Datum: the middle of the lid on the housing's top edge; x along the machine, y toward the wheel, z up.

- Job: closes the top of a unicycle's battery housing and ties it to the electronics box above.
- Housing: 53 mm thick, 2.2 mm walls. Its chamber runs from x = −69 to +77, or mirrored; one lid must fit both hands.
- Wall holes for countersunk M4 × 10 screws at z = −7: x = −60, 0 and 60 in the outer wall, −60 and 60 in the inner.
- Box: its underside is at z = 3. Two M5 screws at x = ±40, y = 19.5 reach 12 mm down.
- Battery leads: a 26 × 13 mm slot in the box at x = 0, y = 15.5. A rubber grommet, pressed in, lines it and a like slot in the lid, down to z = −4.
- Battery padding starts at z = −11.
- Load: 1 kN upward from the box.
- Rain; 6,000 a year.

The side screws need metal inside the housing and the box screws need depth. Two legs under a 3 mm plate give both. Each leg is 9 mm thick and 11 mm deep, down to the padding, and stands 0.3 mm clear of the extruded wall.

The M5 holes fall in the middle of the inner leg, so their threads run through 14 mm of metal. Each takes 500 N. The five M4 side screws share the same 1 kN unevenly, for it pulls 4.5 mm from the inner leg's wall side and 43.5 mm from the outer leg's: about 450 N on each of the two inner screws, 30 N on each of the three outer ones. At 450 N an M4 presses on the 2.2 mm wall with about 51 MPa, under a third of the yield strength of the housing's 6063-T6.

The legs stop 16 mm short of each end. At 136 mm long and centred, they fit the off-centre chamber either way round, so one lid serves both hands.

The lead slot cuts most of the way through the inner leg at x = 0, which is why there is no middle screw on that side. I mill the lid from a 6063-T6 extrusion, tap it, anodise it and bed it in silicone.

The model, in CadQuery:

```python
"""Housing lid."""

import cadquery as cq

SIDE_Y = 113
HOUSING_T = 53
WALL = 2.2
EXTRUDED_PLAY = 0.3  # a side, beside faces that stay as extruded
LID_SCREW_STEP, LID_SCREW_IN = 60, 7
LID_T, LID_LEG_W, LID_LEG_H, LID_L, LID_RELIEF = 3, 9, 11, 168, 16
LID_LEG_Y = HOUSING_T / 2 - WALL - EXTRUDED_PLAY
BOX_SCREW_X, BOX_SCREW_Y = 40, 67
LEAD_Y = 71
PACK_SLOT = (26, 13)
HEAD_ROOM = 5  # threads behind the thin wall are chamfered to clear the countersunk heads


def both(*half):
    """Corners on the +x side, and their mirror images."""
    return [*half, *[(-x, y) for x, y in reversed(half)]]


def lid_section():
    leg = LID_LEG_Y
    return both(
        (HOUSING_T / 2, LID_T),
        (HOUSING_T / 2, 0),
        (leg, 0),
        (leg, -LID_LEG_H),
        (leg - LID_LEG_W, -LID_LEG_H),
        (leg - LID_LEG_W, 0),
    )


def end_plate(inner_screws):
    leg = LID_LEG_Y
    plate = (
        cq.Workplane("YZ")
        .polyline(lid_section())
        .close()
        .extrude(LID_L / 2, both=True)
        .edges(cq.selectors.BoxSelector((-1, 1 - leg, -1), (1, leg - 1, 1)))
        .fillet(2)
        .edges("|X and <Z")
        .fillet(1)
        .edges("|X and >Z")
        .fillet(0.5)
    )
    relief = (
        cq.Workplane("XY")
        .pushPoints([(-LID_L / 2, 0), (LID_L / 2, 0)])
        .rect(2 * LID_RELIEF, HOUSING_T)
        .extrude(-LID_LEG_H)
    )
    return (
        plate.cut(relief)
        .copyWorkplane(cq.Workplane("XZ", origin=(0, -leg, 0)))
        .pushPoints([(k * LID_SCREW_STEP, -LID_SCREW_IN) for k in (-1, 0, 1)])
        .cskHole(4, HEAD_ROOM, 90, depth=LID_LEG_W)
        .copyWorkplane(cq.Workplane("ZX", origin=(0, leg, 0)))
        .pushPoints([(-LID_SCREW_IN, k * LID_SCREW_STEP) for k in inner_screws])
        .cskHole(4, HEAD_ROOM, 90, depth=LID_LEG_W)
    )


middle = SIDE_Y - HOUSING_T / 2
lid = (
    end_plate((-1, 1))
    .copyWorkplane(cq.Workplane("XY", origin=(0, 0, LID_T)))
    .pushPoints([(x, middle - BOX_SCREW_Y) for x in (-BOX_SCREW_X, BOX_SCREW_X)])
    .hole(5, depth=LID_T + LID_LEG_H)
)
# for the pack's leads
lead_slot = (
    cq.Workplane("XY")
    .center(0, middle - LEAD_Y)
    .slot2D(*PACK_SLOT)
    .extrude(LID_LEG_H, both=True)
)

result = lid.cut(lead_slot)
```
